Two arms slide over the ends of one fixed tube on a drone. Each is caught by a button that springs out through the tube's wall, and one spring inside must drive both buttons. 240 a year.

Sizes from the tube's middle:

- Tube bore 14.54; the spring goes in from one end.
- Buttons stand at ±38 along the tube, on the same side, each with a 3 mm shank to be riveted to the spring.
- An M3 screw through the wall at the middle pulls on a threaded rivet bush: 4.2 shank, and a 5.5 body that holds the spring 2.8 off the wall.
- Each button is pressed in by up to 3.5, independently of the other.
- Force at a button: about 3 N at rest, no more than 12 N pressed.
- Three wires share the bore, on the far side.
- Outdoor use, without grease.

One leaf with two legs does the job of two springs and needs a single screw. It is cut by laser from 0.61 mm stainless 301 spring strip and bent.

Each leg is a cantilever 7 mm wide, bending over about 34 mm. Its stiffness is 3 × 190,000 × 0.132 / 34³ = 1.9 N/mm. Bent 3° steeper when free, it starts with 1.7 mm of preload: 3 N at rest and 10 N after another 3.5 mm. Bending stress is then 10 × 34 / 0.434 = 780 MPa, which calls for hard spring strip.

The bush holds the middle off the wall, so both legs rise 2.4 mm at 5° to bring their ends against the bore. That keeps the leaf out of the wires' way. The middle widens to a 10 mm boss, which leaves 2.9 mm of metal round the 4.2 mm hole. Across the hole that makes 5.8 mm, less than the leg's 7: with both buttons pressed the stress there is 10 × 36 / 0.36 = 1,000 MPa. Ordinary full-hard 301 can yield at 965 MPa, so the strip must be ordered extra hard, with a tensile strength of at least 1,500 MPa. The ends are round, with 3.1 mm holes for the shanks.

The model, in CadQuery:

```python
"""Latch spring. As it sits, along x from the tube's middle, with both ends joggled up to the tube's wall. Free, each leg stands 3 degrees steeper.
z = 0 is the middle's face toward the wires, 3.3 from the tube's axis; the buttons point to +z."""

import math
import cadquery as cq

TEE_HALF = 29
SPIGOT_BORE = 14.54
LATCH_Y = TEE_HALF + 9
LATCH_SHANK = 3
RIVET_PLAY = 0.1
LEAF_T = 0.61
LEAF_W = 7
LEAF_BOSS = 10
LEAF_FLAT = 6
LEAF_SLOPE = 5
LEAF_BEND_R = 3
BUSH_D = 5.5
BUSH_L = 2.8
BUSH_SHANK = 4.2
LEAF_END_X, BUSH_X = (math.sqrt(SPIGOT_BORE ** 2 - width ** 2) / 2 for width in (LEAF_W, BUSH_D))  # where each bears in the bore
LEAF_RISE = LEAF_END_X - (BUSH_X - BUSH_L)


def tan(degrees):
    return math.tan(math.radians(degrees))


LEAF_KNEE = LEAF_FLAT + LEAF_RISE / tan(LEAF_SLOPE)


def leaf_outline(span):
    base = cq.Workplane("XY", origin=(0, 0, -LEAF_BOSS))
    boss = base.circle(LEAF_BOSS / 2).extrude(2 * LEAF_BOSS)
    return (
        base.slot2D(span + LEAF_W, LEAF_W)
        .extrude(2 * LEAF_BOSS)
        .union(boss)
        .edges("|Z")
        .filter(lambda e: abs(e.Center().x) < LEAF_FLAT)
        .fillet(LEAF_BEND_R)
        .faces(">Z")
        .workplane(origin=(0, 0, 0))
        .hole(BUSH_SHANK)
        .pushPoints([(-span / 2, 0), (span / 2, 0)])
        .hole(LATCH_SHANK + RIVET_PLAY)
    )


def on_bend(center, radius, degrees):
    """Point on a bend, from its level end; a negative radius puts it above the center."""
    angle = math.radians(degrees)
    return center[0] + radius * math.sin(angle), center[1] - radius * math.cos(angle)


low, high = LEAF_T / 2, LEAF_T / 2 + LEAF_RISE
mid_r = LEAF_BEND_R + low
outer_r = LEAF_BEND_R + LEAF_T
setback = mid_r * tan(LEAF_SLOPE / 2)
foot = (LEAF_FLAT - setback, low + mid_r)
knee = (LEAF_KNEE + setback, high - mid_r)
end = LATCH_Y + LEAF_W

strip = (
    cq.Workplane("XZ", origin=(0, LEAF_BOSS, 0))
    .moveTo(0, 0)
    .lineTo(*on_bend(foot, outer_r, 0))
    .threePointArc(on_bend(foot, outer_r, LEAF_SLOPE / 2), on_bend(foot, outer_r, LEAF_SLOPE))
    .lineTo(*on_bend(knee, -LEAF_BEND_R, LEAF_SLOPE))
    .threePointArc(on_bend(knee, -LEAF_BEND_R, LEAF_SLOPE / 2), on_bend(knee, -LEAF_BEND_R, 0))
    .lineTo(end, LEAF_RISE)
    .lineTo(end, LEAF_RISE + LEAF_T)
    .lineTo(*on_bend(knee, -outer_r, 0))
    .threePointArc(on_bend(knee, -outer_r, LEAF_SLOPE / 2), on_bend(knee, -outer_r, LEAF_SLOPE))
    .lineTo(*on_bend(foot, LEAF_BEND_R, LEAF_SLOPE))
    .threePointArc(on_bend(foot, LEAF_BEND_R, LEAF_SLOPE / 2), on_bend(foot, LEAF_BEND_R, 0))
    .lineTo(0, LEAF_T)
    .close()
    .extrude(2 * LEAF_BOSS)
    .mirror("YZ", union=True)
)

result = strip.intersect(leaf_outline(2 * LATCH_Y))
```
